The last gear in our wheel hub drives the aluminium drum it sits in. Three planets run inside it: module 1, 20°, 44 teeth, 15 mm wide, on a 33 mm radius.

The drum offers a 119 mm bore, with a shoulder 8 mm below the planets' middle that reaches in to radius 57. The bore is 12 mm high from that shoulder and opens to 120 mm above. Two 4 mm steel dowels stand in the drum at radius 60, opposite each other, and rise 15.5 mm from that shoulder. The rotor turns 14 mm above the planets' middle, but you have only 8 mm of room: there a snap ring of 2.5 mm wire sits in a groove of the drum, and keeps the gear on its shoulder when the drum is hot.

Peak torque is 80 N m, forward and in reverse. The drum gets hot enough to lose its grip on steel, and then the dowels must carry the gear. Grease, no water. One per wheel, 5,000 a year.

An orbit of 33 mm and 44-tooth planets put the pitch circle at 110 mm, so 110 teeth. 80 N m over three meshes is 485 N each, modest enough for 42CrMo4 tube in its tempered state, with no hardening to warp a thin ring. It's turned, then broached straight through.

The face is 16 mm, half a millimetre past the planets on each side, and fills the room between the shoulder and the snap ring. The outside is 119.08 mm, a 0.08 press while the drum is cool, and leaves 3.3 mm over the tooth roots.

For the hot case, two 4.1 mm half-round notches run the full width over the dowels. Each sits behind a tooth instead of a gap, which keeps about 1.9 mm of steel to the nearest root. Chamfers at the notches' lower ends help them find the dowels before the press begins.

The model, in CadQuery:

```python
"""Ring gear."""

import math
import cadquery as cq

LEAD = 0.5
DOWEL_D = 4
MODULE, PRESSURE_ANGLE, BACKLASH = 1, 20, 0.06
SUN_TEETH = 22
PLANET_TEETH = 44
RING_TEETH = SUN_TEETH + 2 * PLANET_TEETH
GEAR_W = 16
RING_D = 119
RING_PRESS = 0.08
DOWEL_R = 60
DOWELS = 2
NOTCH_D = DOWEL_D + 0.1


def polar(r, angle):
    return (r * math.cos(math.radians(angle)), r * math.sin(math.radians(angle)))


def ring_section(bore, outside, low, high, chamfer_by=LEAD):
    """The section of a ring with its four edges broken."""
    a, b, c = bore / 2, outside / 2, chamfer_by
    points = [(a + c, low), (b - c, low), (b, low + c), (b, high - c), (b - c, high), (a + c, high), (a, high - c), (a, low + c)]
    return cq.Workplane("XZ").polyline(points).close()


def half_tooth(teeth, r, backlash):
    """Half the angle, in degrees, that an involute tooth fills at radius r."""
    alpha = math.radians(PRESSURE_ANGLE)
    roll = math.acos(min(1, MODULE * teeth / 2 * math.cos(alpha) / r))
    return math.degrees((math.pi / 2 - backlash / MODULE) / teeth + math.tan(alpha) - alpha - math.tan(roll) + roll)


def ring_gaps():
    """For each gap of the ring gear, three points on either flank; a tooth lies on +x."""
    radii = [MODULE * (RING_TEETH / 2 + k) for k in (-1, 0.1, 1.25)]
    return [[[polar(r, (k + 0.5) * 360 / RING_TEETH + side * half_tooth(RING_TEETH, r, -BACKLASH)) for r in radii[::-side]] for side in (-1, 1)] for k in range(RING_TEETH)]


gaps = ring_gaps()
profile = cq.Workplane("XY").workplane(offset=-GEAR_W).moveTo(*gaps[-1][1][-1])
for rising, falling in gaps:
    profile = (
        profile.lineTo(*rising[0])
        .threePointArc(rising[1], rising[2])
        .lineTo(*falling[0])
        .threePointArc(falling[1], falling[2])
    )
teeth_cutter = profile.close().extrude(2 * GEAR_W)

notch = (
    cq.Workplane("XZ")
    .polyline([(0, 0), (NOTCH_D / 2 + LEAD, 0), (NOTCH_D / 2, LEAD), (NOTCH_D / 2, GEAR_W), (0, GEAR_W)])
    .close()
    .revolve(360, (0, 0, 0), (0, 1, 0))
    .val()
)
notches = (
    cq.Workplane("XY", origin=(0, 0, -GEAR_W / 2))
    .polarArray(DOWEL_R, 0, 360, DOWELS)
    .eachpoint(lambda loc: notch.moved(loc))
)

ring = (
    ring_section(MODULE * (RING_TEETH - 2) - 0.2, RING_D + RING_PRESS, -GEAR_W / 2, GEAR_W / 2)
    .revolve(360, (0, 0, 0), (0, 1, 0))
    .cut(teeth_cutter)
    .cut(notches)
)

result = ring
```
